- Two of these guide a vertical steel tube that slides up and down in a fixed sleeve, one at each end of it.
- Sliding tube: ground to 24.9 mm, 32 mm stroke, up to 100 mm/s, one stroke each way a second.
- Sleeve: 34 mm outside, 67 long. Each end has a seat of 30 mm bore, 14 deep.
- The sleeve is welded into a frame after boring, so the two seats may end up slightly out of line with each other. They can't be bored again.
- Side load on one bush: 8 N in running, and about 300 N for a moment if something jams under one side of the moving parts.
- Room: moving parts come within 13 mm of the sleeve's upper end, and that gap should stay as open as possible for fingers.
- Greased, indoors.

Seats that are no longer in line rule out a press fit: it would force the bores out of line too, and the tube would bind. So I make the bush 29.7 mm outside, 0.3 under its seat, and set it in epoxy. The sliding tube holds both bushes in line while the resin cures.

Nothing squeezes the bush, so its 25 mm bore stays as cut and gives 0.1 mm of play. Phosphor bronze suits a greased steel tube. On a shank of 13 mm, even 300 N means only 300 / (25 × 13) = 0.9 MPa.

The flange is 34 mm across, flush with the sleeve, and sets the depth during gluing. It is 2 mm thick, which leaves 11 of the 13 mm above the sleeve. Bronze tube is the sensible stock for a wall of 2.35 mm, turned and bored in one chucking.

CAD program (CadQuery, mm):

```python
"""Guide bush."""

import cadquery as cq

PRESS = 0.05
GLUE_GAP = 0.3
GUIDE_BUSH = (25, 30, 13, 34, 2)


def turned(*corners):
    """A solid of revolution about Z through (radius, z) corners."""
    return cq.Workplane("XZ").polyline(corners).close().revolve(360, (0, 0), (0, 1))


def bush_profile(bore, outside, length, rim, rim_t, fit=PRESS):
    """A bronze bush, larger than its seat by fit: its shank runs from z = 0 up, its flange lies below."""
    r, big, lead = bore / 2, (outside + fit) / 2, 0.3
    collar = [(big, 0), (rim / 2, 0), (rim / 2, -rim_t)] if rim else [(big, lead), (big - lead, 0)]
    return [(r, lead - rim_t), (r, length - lead), (r + lead, length), (big - lead, length), (big, length - lead), *collar, (r + lead, -rim_t)]


GUIDE_BUSH_PROFILE = bush_profile(*GUIDE_BUSH, -GLUE_GAP)

result = turned(*GUIDE_BUSH_PROFILE)
```
